Two a year are needed of this body for a reaction wheel, which damps small swings of a rover's instrument bay. Distances are from the wheel's mid-plane. A motor 46 mm across comes in from one side, and its turning face lies on the mid-plane, with four M3 threads on a 20 mm circle and a 4 mm shaft end that stands out by 3. At 14 mm on the other side, a magnet of 6 by 2.5 mm must sit flush on the axis, facing a sensor. Aluminium inertia rings, 156 mm outside, 146 inside and 4.76 thick, lie against both faces, 14 mm from the mid-plane. Three lugs of 6 mm radius on each ring's inner edge, centred on its screws, take them. Each is held by three thread-forming screws of 3 mm on a radius of 69 mm, and one ring's screws are turned by 60° from the other's. The wheel reaches 1,200 rpm and takes up to 0.12 N·m near standstill, in a space 200 mm across.

The two rings, 68 g together, supply about 0.38 g·m² of inertia. The body, about 66 g, adds 0.28, nearly all of it at the rim. So it has to hold the rings true, and weight is best saved near the axis. At 1,200 rpm the rim moves at 10 m/s, which gives about 0.1 MPa of hoop stress. Printed ASA with a 1.8 mm wall is ample.

The drum is 150 mm across and 28 wide, open on the motor's side so that the motor nests inside. Six spokes, 10 by 3 mm, close the other side and lie on the print bed. A centre boss of 28 mm rises from them to the mid-plane and takes the motor's face. Its four screws come in from the spoke side, round the magnet's pocket.

Six bosses run the full width at a radius of 69 mm, with 2.3 mm pilots; each ring uses every second one. Lips of 160 mm back the rings over nearly their whole width. The upper lip grows out at 45°, so it prints without support.

The part in CadQuery (millimetres):

```python
"""Wheel drum."""

import cadquery as cq

LEAD_IN = 0.5
M3_HOLE = 3.4
PILOT = {2.2: 1.7, 2.9: 2.3}  # for thread-forming screws
CENTRE_X = 25
WHEEL_D, WHEEL_W, DRUM_D, FLANGE_T, WHEEL_BOLT_R = 160, 28, 150, 2.2, 69
MOTOR_H = 25
MOTOR_BELL_R = 10


def bore(d, depth, floor=0):
    """A tool from z = 0 downward: a bore with its lead-in, and a conical floor down to the diameter floor."""
    r, cone = d / 2, [(floor / 2, -depth - (d - floor) / 2), (0, -depth - (d - floor) / 2)] if floor else [(0, -depth)]
    return turned((0, 0), (r + LEAD_IN, 0), (r, -LEAD_IN), (r, -depth), *cone)


def turned(*profile):
    """A solid of revolution about z from (radius, height) corners."""
    return cq.Workplane("XZ").polyline(profile).close().revolve(360, (0, 0), (0, 1))


half, r, wall = WHEEL_W / 2, DRUM_D / 2, 1.8
drum = turned((r - wall, -half), (WHEEL_D / 2, -half), (WHEEL_D / 2, FLANGE_T - half), (r, FLANGE_T - half), (r, half - 6.4), (WHEEL_D / 2, half - 1.4), (WHEEL_D / 2, half), (r - wall, half))

base = cq.Workplane("XY", origin=(0, 0, -half))
spoke = (  # spokes
    base.moveTo((r - 1) / 2, 0).rect(r - 1, 10).extrude(3)
    .moveTo(WHEEL_BOLT_R, 0).circle(3.6).extrude(WHEEL_W)
    .moveTo((WHEEL_BOLT_R + r - 1) / 2, 0).rect(r - 1 - WHEEL_BOLT_R, 3).extrude(WHEEL_W)
)
for i in range(6):
    drum = drum.union(spoke.rotate((0, 0, 0), (0, 0, 1), 60 * i))

seat = CENTRE_X - MOTOR_H
drum = drum.union(
    cq.Workplane("XY", origin=(0, 0, -half)).circle(MOTOR_BELL_R + 4).extrude(half + seat)  # boss on the motor's bell
)
drum = drum.cut(
    bore(6.1, 2.5, 4.2).rotate((0, 0, 0), (1, 0, 0), 180).translate((0, 0, -half))  # the angle sensor's magnet
)

holes = (
    cq.Workplane("XY", origin=(0, 0, -half))
    .polarArray(WHEEL_BOLT_R, 0, 360, 6).circle(PILOT[2.9] / 2)
    .moveTo(0, 0).circle(2.1)  # pilot for the motor's shaft
    .polarArray(MOTOR_BELL_R, 45, 360, 4).circle(M3_HOLE / 2)
    .extrude(WHEEL_W)
)
result = drum.cut(holes)
```
